Work surface of a robot cell. Datum: its centre, in mm. 50 a year; 140 kg at most.

- Frame, M8: from above at (±660, ±660); from below at (±712.5, ±95), (±95, ±712.5), (±142.5, ±237.5), (±427.5, ±237.5).
- Five stands at (x, y, turn): (0, -500, 90°), (495, 0, 180°), (0, 468, -90°), (-581, 0, 0°), (461, 278.3, 0°). Each reaches from -160 to 80 along its own x. M8 screws from below at its (-112, ±38) and (40, ±38); 6 mm pins at (44, ±60).
- Belt props, M8 from below: (±341 ±120, -523), (-550, 375 ±120).
- Fixed from above, M8: table (±88, ±112); cover at x 145 and 255, y -183 and 102; posts, ±50 round (652, -542) and (-465, 662).
- Cable glands M16 × 1.5: (177, 45), (212.5, 45).
- From below, M8: earth screw (285, 47.5); sensor cables' glands (190, -522.5), (-570, 237.5).
- Fitters add fixtures later.
- Robots push 150 N.

One plate has to hold every station in place and still take fixtures nobody has drawn yet. The left stand reaches x = -741, so the plate is 1,500 mm square.

At 20 mm thick, 6061 weighs 1.5 × 1.5 × 0.02 × 2,700 = 122 kg before drilling. Steel would weigh 353 kg and miss the limit.

For later fixtures there is a grid of M8 threads at 47.5 mm pitch, 31 each way. A grid hole is left out where it would come within 15 mm of a station's hole. The screws that come up from the frame, the earth screw and the sensor cables' glands use grid threads too. Threads run through the full 20 mm, 2.5 diameters.

Screws that pass through get 9 mm holes. Pins get reamed 6.02 mm holes, a slip fit, so a stand can be lifted off and put back. All holes are drilled on the router, which sets the stations' spacing. Black anodising protects the surface. Its film, 10 to 20 µm thick, would narrow a pin hole by about as much, to between 6.00 and 6.01 mm, and a 6 m6 pin measures up to 6.012 mm. So the pin holes are plugged in the bath. The film also insulates, so a 20 mm circle round the earth screw's hole is masked on the underside, where the earth needs bare metal.

CAD program (build123d, mm):

```python
"""Bench top."""

import functools
import math
from typing import NamedTuple
from build123d import *

COARSE = {3: 0.5, 4: 0.7, 5: 0.8, 6: 1.0, 8: 1.25}  # ISO 261 pitches
CLEAR = {3: 3.4, 4: 4.5, 5: 5.5, 6: 6.6, 8: 9}  # ISO 273 clearance holes
DOWN = (0, 0, -1)


def grid(xs, ys):
    return [(x, y) for x in xs for y in ys]


def both(v):
    return (-v, v)


def row(count, pitch, middle=0):
    return [middle + (k - (count - 1) / 2) * pitch for k in range(count)]


class Holes(NamedTuple):
    """Like holes that enter the plane `face` at `spots` and run `depth` against its normal."""
    face: Plane
    spots: list
    d: float
    depth: float
    tap: float = 0  # length of thread
    ream: bool = False
    pitch: float = 0  # if not coarse
    sink: float = 0  # diameter of a countersink
    well: tuple = ()  # diameter and depth of a counterbore

    def seats(self, lift=0):
        """Where a screw stands over each hole, `lift` above the face."""
        return [self.face.location * Pos(x, y, lift) for x, y in self.spots]

    def threads(self):
        return [{"male": False, "d": self.d, "pitch": self.pitch or COARSE[self.d], "from": tuple(a.position), "to": tuple(b.position)}
                for a, b in zip(self.seats(), self.seats(-self.tap))]


def top(z):
    return Plane.XY.offset(z)


LINK_1 = 200
LINK_2 = 200
FOOT_DOWELS = grid([44], both(60))
GLAND_PITCH = 1.5
DOWEL_SLIP = 6.02
CELL_PITCH = 20
BENCH, BENCH_T, GRID_PITCH, GRID_COUNT = 1500, 20, 47.5, 31
BENCH_Z, BENCH_CORNER = 900, 1
TABLE = Pos(0, 0, BENCH_Z)
BENCH_GLAND_D = 16


class Station(NamedTuple):
    """A robot's place and pose; quill is the height of the quill's end, tool the way the tool points in the cell."""
    name: str
    x: float
    y: float
    heading: float
    riser: str
    j1: float
    j2: float
    quill: float
    tool: float

    def ground(self):
        return Pos(self.x, self.y) * Rot(0, 0, self.heading)

    def links(self):
        """The frames of base, inner arm, outer arm and quill."""
        base = TABLE * self.ground() * Pos(0, 0, RISERS[self.riser])
        inner = base * Rot(0, 0, self.j1)
        outer = inner * Pos(LINK_1, 0) * Rot(0, 0, self.j2)
        return base, inner, outer, outer * Pos(LINK_2, 0, self.quill) * Rot(0, 0, self.tool - self.heading - self.j1 - self.j2)


RISERS = {"Tray riser": 116, "Low riser": 135, "Middle riser": 195, "High riser": 235}
STATIONS = [Station("front", 0, -500, 90, "Low riser", -130.5, 65.5, 62, 0), Station("right", 495, 0, 180, "High riser", -86.5, 34, -9, 0),
            Station("rear", 0, 468, -90, "Low riser", -88, 122, 138, -24), Station("left", -581, 0, 0, "Middle riser", -33.5, 110, 140, 4)]
RISER_XS = (-160, 80)
RISER_BOLTS = grid((-112, 40), both(38))
TABLE_BOLTS = grid(both(88), both(112))
COVER_YS = (-170, 89)
COVER_SCREWS = grid((145, 255), (COVER_YS[0] - 13, COVER_YS[1] + 13))
RAIL_IN = 110
RAIL_T = 20
RAIL_Y = RAIL_IN + RAIL_T / 2
CONVEYORS = {"exit": (-341, -373, -90, False), "holder": (341, -373, -90, False), "lid": (-400, 375, 180, True)}
PROP_X = 150
POST_PLACES = [Pos(652, -542) * Rot(0, 0, 180), Pos(-465, 662) * Rot(0, 0, -90)]
POST_BOLTS = grid(both(50), both(50))
LEG_AT = 660
LEGS = grid(both(LEG_AT), both(LEG_AT))
TRAY_COLUMNS, TRAY_ROWS = 9, 10  # three modules' cells, in fifteen grips of 3 x 2
PICK = STATIONS[1].links()[3].position  # the right robot stands over the tray's rear left cells
TRAY_AT = Pos(PICK.X + (TRAY_COLUMNS - 3) / 2 * CELL_PITCH, PICK.Y - (TRAY_ROWS - 2) / 2 * CELL_PITCH)
TRAY_STAND = TRAY_AT * Pos(-sum(RISER_XS) / 2, 0)


def spots_of(place, spots):
    return [tuple(round(v, 2) for v in tuple((place * Pos(*spot)).position)[:2]) for spot in spots]


def conveyor_place(name):
    x, y, outward, _ = CONVEYORS[name]
    return Pos(x, y) * Rot(0, 0, outward)


RISER_PLACES = [*(station.ground() for station in STATIONS), TRAY_STAND]
BENCH_THROUGH = Holes(top(0), LEGS + [s for at in RISER_PLACES for s in spots_of(at, RISER_BOLTS)]
                      + [s for name in CONVEYORS for s in spots_of(conveyor_place(name), grid([PROP_X], both(RAIL_Y)))], CLEAR[8], BENCH_T)
BENCH_CABLE_HOLES = Holes(top(0), [(177, 45), (212.5, 45)], BENCH_GLAND_D, BENCH_T, BENCH_T, pitch=GLAND_PITCH)  # M16 x 1.5, EN 60423
BENCH_DOWELS = Holes(top(0), [s for at in RISER_PLACES for s in spots_of(at, FOOT_DOWELS)], DOWEL_SLIP, BENCH_T, ream=True)
FIXTURE_SPOTS = [*(s for at in POST_PLACES for s in spots_of(at, POST_BOLTS)), *TABLE_BOLTS, *COVER_SCREWS]
TAKEN = BENCH_THROUGH.spots + BENCH_DOWELS.spots + BENCH_CABLE_HOLES.spots + FIXTURE_SPOTS
GRID_SPOTS = [s for s in grid(row(GRID_COUNT, GRID_PITCH), row(GRID_COUNT, GRID_PITCH)) if min(math.dist(s, t) for t in TAKEN) > 15]
BENCH_TAPS = Holes(top(0), GRID_SPOTS + FIXTURE_SPOTS, 8, BENCH_T, BENCH_T)


def bench_rim():
    with BuildSketch() as plan:
        Rectangle(BENCH, BENCH)
        chamfer(plan.vertices(), BENCH_CORNER)
    return plan.sketch.wire()


@functools.cache
def make_bench_top():
    with BuildPart() as bench:
        holes = [Wire.make_circle(h.d / 2, Plane((*spot, 0))) for h in (BENCH_TAPS, BENCH_THROUGH, BENCH_DOWELS, BENCH_CABLE_HOLES) for spot in h.spots]
        extrude(Face(bench_rim(), holes), BENCH_T, dir=DOWN, clean=False)
    return bench.part


result = make_bench_top()
```
